A welding robot's waist motor stands beside the waist axis. This gear takes its drive to the hollow input sleeve of the main gearbox. Heights are from the sleeve's end face, upward.
- Sleeve: 90 mm outside, 50 mm bore, six M5 threads in its end on a 78 mm circle. It sets the gear's height.
- Motor pinion: 26 teeth, module 1.5, 87 mm off the axis, teeth from -3 to +14. Ratio 90:26.
- Ball bearing 60 x 78 x 10 above the gear, from +17 to +27, steadies it.
- A fixed 42 mm cable tube passes through the middle.
- Room: gearbox casing up to -7, housing roof at +17.
- Peak torque 12 N m at the pinion; the gear turns at up to 950 rpm, in grease.
- 400 a year.

The ratio and centre distance fix 90 teeth of module 1.5. At the peak the tooth force is 12 N m / 19.5 mm = 615 N. On a 15 mm face that gives about 550 MPa of contact pressure, so I use 16MnCr5, hobbed and case-hardened. The pinion overlaps the face by 1 mm at each end.

A recess 90 mm across and 2 mm deep centres the gear on the sleeve. Six M5 screws clamp it: at 7 kN each they hold 6 × 7 kN × 0.15 × 39 mm = 246 N m, against 42 needed. Their heads sit in 5.5 mm deep counterbores, below the gear's face and clear of the roof.

A 64 mm shoulder, 4 mm high, lifts the bearing off the gear, and the 60 mm seat runs on above it. Seat and recess are ground after hardening, so that the teeth run true to the sleeve. The 50 mm bore leaves 4 mm round the cable tube.

The model, in build123d:

```python
"""Centre gear. The sleeve's end face, from which the brief counts heights, lies at z = 117."""

import math
from collections import namedtuple
from build123d import *

Round = namedtuple("Round", "u v r")  # a hub that an outline wraps round; a negative radius is hollow


def ring(count, pcd, start=0, centre=(0, 0)):
    """Places on a bolt circle."""
    return [polar(pcd / 2, start + k * 360 / count, centre) for k in range(count)]


def polar(radius, angle, centre=(0, 0)):
    return (centre[0] + radius * math.cos(math.radians(angle)), centre[1] + radius * math.sin(math.radians(angle)))


LEAD_IN, EDGE = 0.8, 0.5  # chamfers of seats and of turned edges
BACKLASH = 0.08
PITCH = {3: 0.5, 4: 0.7, 5: 0.8, 6: 1, 8: 1.25, 10: 1.5, 16: 1.5}  # M16 is the fine thread of a screw plug
CLEAR = {3: 3.4, 4: 4.5, 5: 5.5, 6: 6.6, 8: 9, 10: 11}
J1_SLEEVE = 90
J1_SLEEVE_TOP = 117
J1_GEAR_SCREWS = ring(6, 78)
J1_MODULE = 1.5
J1_GEAR_TEETH = 90
J1_GEAR_UNDER, J1_GEAR_TOP, J1_GEAR_SEAT, J1_BEARING_AT = 115, 130, 124.5, 134
J1_BEARING = (60, 78, 10)


def corners(outline, inset=0.0, least=1):
    """An anticlockwise outline of corners (u, v, radius) and hubs, moved in by inset, as (start, end, centre, signed radius) of each bend."""
    def normal(a, b):
        ra, rb = (p.r if isinstance(p, Round) else 0 for p in (a, b))
        angle = math.atan2(b[1] - a[1], b[0] - a[0]) - math.acos((ra - rb) / math.dist(a[:2], b[:2]))
        return complex(math.cos(angle), math.sin(angle))

    bends = []
    for before, point, after in zip(outline[-1:] + outline[:-1], outline, outline[1:] + outline[:1]):
        n0, n1, centre = normal(before, point), normal(point, after), complex(*point[:2])
        if isinstance(point, Round):
            radius = point.r - inset
        else:
            turn = n1 / n0
            radius = point[2] and (max(point[2] - inset, least) if turn.imag > 0 else min(-point[2] - inset, -least))
            centre -= (inset + radius) * (n0 + n1) / (1 + turn.real)
        bends.append((centre + radius * n0, centre + radius * n1, centre, radius))
    return bends


def level(axis, at):
    """The plane square to an axis; its u and v are the other two coordinates, in the order x, y, z."""
    return {"X": Plane.YZ.offset(at), "Y": Plane.XZ.offset(-at), "Z": Plane.XY.offset(at)}[axis]


def sketch(outline, axis="Z", at=0.0, inset=0.0):
    if len(outline) == 1:
        return Face(Wire.make_circle(outline[0].r - inset, level(axis, at).shift_origin(point(axis, outline[0][:2], at))))
    plane, bends, edges = level(axis, at), corners(outline, inset), []
    spot = lambda p: plane.from_local_coords((p.real, p.imag))
    for (start, end, centre, radius), following in zip(bends, bends[1:] + bends[:1]):
        if abs(end - start) > 1e-6:
            bulge = (end - start) * (-1j if radius > 0 else 1j)
            edges.append(Edge.make_three_point_arc(spot(start), spot(centre + bulge / abs(bulge) * abs(radius)), spot(end)))
        if abs(following[0] - end) > 1e-6:
            edges.append(Edge.make_line(spot(end), spot(following[0])))
    return Face(Wire(edges))


def point(axis, spot, at):
    return level(axis, at).from_local_coords(spot)


def way(side):
    return Vector(*(float(side[0] + "1") * (side[1] == name) for name in "XYZ"))


def section(profile):
    """Half the section of a round piece, from corners (radius, height) or (radius, height, rounding)."""
    points = [(*p, 0)[:3] for p in profile]
    area = sum(a[0] * b[1] - b[0] * a[1] for a, b in zip(points, points[1:] + points[:1]))
    return sketch(points if area > 0 else points[::-1], "Y")


def turned(profile, axis="Z", centre=(0, 0)):
    along = way("+" + axis)
    return Solid.revolve(section(profile), 360, Axis.Z).moved(Location(Plane(point(axis, centre, 0), x_dir=level(axis, 0).x_dir, z_dir=along)))


def disc(d, axis, start, end, centre=(0, 0), bore=0):
    return turned([(bore / 2, start), (d / 2, start), (d / 2, end), (bore / 2, end)], axis, centre)


Cut = namedtuple("Cut", "kind side spots d top floor cored", defaults=[0])
DRILL_TIP = math.tan(math.radians(20)) / 2  # a 140 degree point, in diameters


def pilot_floor(cut):
    """Where the full diameter of a tapped or reamed hole's drill ends."""
    return cut.floor - float(cut.side[0] + "1") * {"tap": 2.5 * PITCH.get(cut.d, 0), "ream": 1.5}.get(cut.kind, 0)


def pilot_d(cut):
    return round((cut.d - {"tap": PITCH.get(cut.d, 0), "ream": 0.2}.get(cut.kind, 0)) * 10 + 0.01) / 10


def machine(cuts, frame=Location()):
    """Takes the machined features out of the piece that is being built; slanted holes are given in a frame of their own."""
    for cut in cuts.values():
        axis, out, r = cut.side[1], float(cut.side[0] + "1"), cut.d / 2
        if cut.kind in ("face", "pocket"):
            extrude(sketch(cut.spots, axis, cut.floor), abs(cut.top - cut.floor), dir=way(cut.side), mode=Mode.SUBTRACT)
            continue
        profile = [(0, cut.top), *([(r + LEAD_IN, cut.top), (r, cut.top - out * LEAD_IN)] if cut.kind == "seat" else [(r, cut.top)]), (r, cut.floor)]
        if cut.kind == "sink":
            profile[-1] = (cut.cored / 2, cut.floor)
        if cut.kind in ("tap", "ream"):
            profile += [(pilot_d(cut) / 2, cut.floor), (pilot_d(cut) / 2, pilot_floor(cut))]
        profile.append((0, pilot_floor(cut) - out * pilot_d(cut) * DRILL_TIP * (cut.kind in ("drill", "tap", "ream"))))
        add([frame * turned(profile, axis, spot) for spot in cut.spots], mode=Mode.SUBTRACT)


Turned = namedtuple("Turned", "start outside inside")  # along z; each step is (diameter, where it ends)


def flank(start, steps, out):
    """The corners (radius, height) of a row of steps, chamfered; out is 1 for the outside and -1 for a bore."""
    points, sizes = [], [None, *(d for d, _ in steps), None]
    for (d, end), before, after in zip(steps, sizes, sizes[2:]):
        r, stands = d / 2, [d > 0 if other is None else d > 8 and out * (d - other) > 2 * EDGE for other in (before, after)]
        points += [(r - out * EDGE, start), (r, start + EDGE)] if stands[0] else [(r, start)]
        points += [(r, end - EDGE), (r - out * EDGE, end)] if stands[1] else [(r, end)]
        start = end
    return points


def stepped(piece):
    return section(flank(piece.start, piece.outside, 1) + flank(piece.start, piece.inside, -1)[::-1])


def through(spots, d, top, floor):
    """A drilled hole through a flange."""
    return Cut("drill", "+Z" if top > floor else "-Z", spots, d, top, floor + math.copysign(0.3, floor - top))


Gear = namedtuple("Gear", "module teeth shift start end")


def tip_d(gear):
    return gear.module * (gear.teeth + 2 + 2 * gear.shift)


def tooth_angle(module, teeth, shift, r, play=BACKLASH):
    """Half the angle that a 20 degree involute tooth takes at radius r."""
    involute, pressure = lambda angle: math.tan(angle) - angle, math.radians(20)
    thick, base = module * (math.pi / 2 + 2 * shift * math.tan(pressure)) - play, module * teeth / 2 * math.cos(pressure)
    return math.degrees(thick / module / teeth + involute(pressure) - involute(math.acos(min(base / r, 1))))


def toothed(gear):
    """The outline of a spur gear, with a tooth on x."""
    tip, pitch, edges = tip_d(gear) / 2, 360 / gear.teeth, []
    root = tip - 2.25 * gear.module
    foot = max(root, gear.module * gear.teeth / 2 * math.cos(math.radians(20)))
    for k in range(gear.teeth):
        spot = lambda r, side, step=0: polar(r, (k + step) * pitch + side * tooth_angle(*gear[:3], r))
        for side in (-1, 1):
            edges.append(Edge.make_three_point_arc(*(spot(r, side) for r in (foot, (foot + tip) / 2, tip))))
            edges += [Edge.make_line(spot(root, side), spot(foot, side))] if foot > root else []
        edges += [Edge.make_line(spot(tip, -1), spot(tip, 1)), Edge.make_line(spot(root, 1), spot(root, -1, 1))]
    return Face(Wire(edges)).moved(Pos(0, 0, gear.start))


def hob(gear):
    """Cuts the gaps between the teeth."""
    add(disc(tip_d(gear) + 1, "Z", gear.start, gear.end) - Solid.extrude(toothed(gear), (0, 0, gear.end - gear.start)), mode=Mode.SUBTRACT)


CENTRE_TEETH = Gear(J1_MODULE, J1_GEAR_TEETH, 0, J1_GEAR_UNDER, J1_GEAR_TOP)
CENTRE_GEAR = Turned(J1_GEAR_UNDER, [(tip_d(CENTRE_TEETH), J1_GEAR_TOP), (J1_BEARING[0] + 4, J1_BEARING_AT), (J1_BEARING[0] + 0.01, J1_BEARING_AT + J1_BEARING[2])],
                     [(J1_SLEEVE, J1_SLEEVE_TOP), (50, J1_BEARING_AT + J1_BEARING[2])])
CENTRE_CUTS = {"screw seats": Cut("bore", "+Z", J1_GEAR_SCREWS, 9.5, J1_GEAR_TOP, J1_GEAR_SEAT), "screws": through(J1_GEAR_SCREWS, CLEAR[5], J1_GEAR_SEAT, J1_SLEEVE_TOP)}

with BuildPart() as gear:
    revolve(stepped(CENTRE_GEAR), Axis.Z)
    hob(CENTRE_TEETH)
    machine(CENTRE_CUTS)

result = gear.part
```
